Design the loose winding key for a clockwork toy, to be turned by finger and thumb. Measure from the toy's middle plane, along the winding shaft.

1. The shaft ends in a square, 2.4 mm across flats and 3.2 mm over its rounded corners, from 7.4 to 16.5 mm.
2. The toy's side wall is at 18 mm, with a round 5.5 mm hole in line with the shaft. The square is out of sight behind it, so the key must find it by feel.
3. An arm beside the hole stands out to 25.4 mm. The part that the fingers turn must clear it.
4. Strong fingers reach 350 N mm, and push the key home with 10 N.
5. It stays in while the toy walks, so keep it under 6 g.
6. It is handled often and on show: no sharp edges, and a bright finish. 30,000 a year.

A solid shank, wide wings and a square socket in one piece suit die casting, so the key is zinc with a nickel coat. It is parted through the wings, and a slide forms the socket.

The shank is 4.8 mm across and passes the 5.5 mm hole. When home, its mouth is 10.6 mm from the middle plane, so 5.9 mm of the square sits in a 6 mm deep socket. The socket narrows from 2.8 mm to about 2.5 mm, which lets the slide out and takes up play on the square. A conical mouth, 3.9 mm wide, finds the hidden square.

The wings start 17 mm from the mouth, at 27.6 mm, and clear the arm by 2.2 mm. They are 1.6 mm thick and about 29 mm across. At 350 N mm, fingers pressing 21 mm apart need about 17 N each.

Two 3.6 mm holes take weight out of the wings, and the key weighs about 4 g. Tumbling rounds its edges before plating.

CAD program (CadQuery, mm):

```python
"""Key. The shank lies along x from its mouth, the wings flat in z = 0."""

import cadquery as cq

DRAFT = 5.0  # of the wings' edges and holes, each way from the parting plane
KEY_AF = 2.4
KEY_D = 4.8
KEY_L = 23.0
KEY_T = 1.6
KEY_EYES, KEY_EYE_D, KEY_WING = 21.0, 3.6, ((17.0, 0), (19.6, 14.8, 3.6), (27.6, 14.2, 3.6), (23.6, 0, 14.0))
SOCKET_AF, SOCKET_DEPTH, KEY_DRAFT = 2.8, 6.0, 1.5  # the socket narrows to fit the arbor's square
SOCKET_MOUTH_D, SOCKET_LEAD = 3.9, 1.2  # its round mouth leads the square in


def shape(*corners):
    """A closed sketch through corners (x, y) or (x, y, blend radius)."""
    points = [c[:2] for c in corners]
    sketch = cq.Sketch().polygon(points + points[:1])
    for x, y, *blend in corners:
        if blend:
            sketch.reset().vertices(cq.selectors.NearestToPointSelector((x, y, 0))).fillet(blend[0])
    return sketch.reset()


def turned(*corners):
    """A solid of revolution about x through (x, radius) corners."""
    return cq.Workplane("XY").placeSketch(shape(*corners)).revolve(360, (0, 0, 0), (1, 0, 0))


def key_socket():
    square = cq.Sketch().rect(SOCKET_AF, SOCKET_AF).vertices().fillet(0.4).reset()
    mouth = cq.Solid.makeCone(
        SOCKET_MOUTH_D / 2, KEY_AF / 2, SOCKET_LEAD, cq.Vector(0, 0, 0), cq.Vector(1, 0, 0)
    )
    return (
        cq.Workplane("YZ")
        .placeSketch(square)
        .extrude(SOCKET_DEPTH, taper=KEY_DRAFT)
        .union(cq.Workplane(obj=mouth))
    )


root = KEY_WING[0][0]
wings = (
    cq.Workplane("XY")
    .placeSketch(shape(*KEY_WING, *[(x, -y, r) for x, y, r in KEY_WING[-2:0:-1]]))
    .extrude(KEY_T / 2, both=True, taper=DRAFT)
)
eyes = (
    cq.Workplane("XY")
    .pushPoints([(KEY_L, KEY_EYES / 2), (KEY_L, -KEY_EYES / 2)])
    .circle(KEY_EYE_D / 2)
    .extrude(KEY_T / 2, both=True, taper=-DRAFT)
)
shank = turned((0, 0), (root + 4, 0), (root + 4, 0.4), (root + 1, KEY_D / 2, 3.0), (0, KEY_D / 2, 0.3))

result = wings.cut(eyes).union(shank).cut(key_socket())
```
